A belt roller turns on two 686 ball bearings (6 × 13 × 5 mm, inner rings 8.2 mm across outside) and needs a fixed axle. The datum is the lower face of the lower bearing, on the axis, z up; the upper bearing starts at z 10. The axle stands on an aluminium plate whose floor is at z −1. In it are an M4 thread on the axis and a round seat of 8.1 mm, 1 mm deep. A cover lies at z 20. The belt pulls sideways with 18 N at about z 10, and already does so while the roller is being set in place, before anything is tightened. Clean, dry room; 800 a year.

The belt pulls before the axle is fastened, so its foot must not slide. A collar 8 mm across and 2 mm high drops into the seat and takes the side load, while a hand keeps the axle upright; then an M4 screw goes down through a 4.2 mm bore. The same collar carries the lower inner ring. At 8 mm it stays within that ring's 8.2 mm and touches nothing that turns.

The shank is 5.99 mm, so the bearings slide on by hand. It ends at z 15.1, which is 0.1 mm above the upper bearing: the screw head clamps the axle, not the rings, and its top stays 0.9 mm under the cover. The remaining tube bends little, about 18 × 10 / 16 = 11 MPa. The screw loads it far more. At its usual torque an M4 pulls with about 3.5 kN. On the 9 mm² that the chamfer leaves at the top this is 3500 / 9 = 390 MPa, and 303 can yield from 190 MPa: the top would be crushed, and the 0.1 mm gap could close. So the screw is tightened to only 0.8 N·m, which gives about 1 kN and 110 MPa, and threadlocker secures it.

All of this is round, so it is turned from 303 bar, which cuts freely and needs no plating on a bearing fit.

The model, in build123d:

```python
"""Guide axle."""

from typing import NamedTuple
from build123d import *

LEAD_IN = 0.3  # chamfer at the shank's top and the collar's foot
BEARING_BORE = 6
BEARING_W = 5
BEARING_Z = (0, 10)
AXLE_D = BEARING_BORE - 0.01
AXLE_L, AXLE_BORE, COLLAR_D, COLLAR_H = BEARING_Z[1] + BEARING_W + 0.1, 4.2, 8, 2
DOWN = (0, 0, -1)
ON, UNDER = (Align.CENTER, Align.CENTER, Align.MIN), (Align.CENTER, Align.CENTER, Align.MAX)


class Holes(NamedTuple):
    """Like holes: their mouths, the way into the metal, and the depth from the mouth."""
    at: list
    way: tuple
    d: float
    depth: float
    blind: bool = False
    pitch: float = 0  # tapped
    reamed: bool = False
    bore: tuple = ()  # counterbore: diameter, depth
    sink: float = 0  # countersink or lead-in: diameter at the mouth
    flat: bool = False  # drilled with a flat bottom

    @property
    def pilot(self):
        """Diameter and depth of the drilled hole."""
        if self.pitch:
            return round(self.d - self.pitch, 2), self.depth + 2 * self.pitch * self.blind
        if self.reamed:
            return round(self.d - 0.2, 1), self.depth + self.blind
        return self.d, self.depth

    def mouths(self, below=0):
        return [Plane(p, z_dir=-Vector(self.way)).location * Pos(0, 0, -below) for p in self.at]

    def seats(self, *places):
        """Where the screws bear, for the piece at each of these places."""
        return [p * m for p in places or [Location()] for m in self.mouths(self.bore[1] if self.bore else 0)]

    def threads(self):
        return [{"male": False, "d": self.d, "pitch": self.pitch, "from": list(p), "to": list(Vector(p) + Vector(self.way) * self.depth)} for p in self.at]


AXLE_HOLE = Holes([(0, 0, AXLE_L)], DOWN, AXLE_BORE, AXLE_L + COLLAR_H)


def drill(*tables):
    for h in tables:
        with Locations(*h.mouths()):
            if h.d:
                Cylinder(h.d / 2, h.depth, align=UNDER, mode=Mode.SUBTRACT)
            if h.bore:
                Cylinder(h.bore[0] / 2, h.bore[1], align=UNDER, mode=Mode.SUBTRACT)
            if h.sink:
                mouth = h.bore[0] if h.bore else h.d
                Cone(mouth / 2, h.sink / 2, (h.sink - mouth) / 2, align=UNDER, mode=Mode.SUBTRACT)
        if h.blind:
            d, depth = h.pilot
            with Locations(*h.mouths(depth)):
                Cylinder(d / 2, depth, align=ON, mode=Mode.SUBTRACT)


with BuildPart() as axle:
    Cylinder(AXLE_D / 2, AXLE_L, align=ON)
    chamfer(axle.edges().sort_by(Axis.Z)[-1], LEAD_IN)
    Cylinder(COLLAR_D / 2, COLLAR_H, align=UNDER)
    chamfer(axle.edges().sort_by(Axis.Z)[0], LEAD_IN)
    drill(AXLE_HOLE)

result = axle.part
```
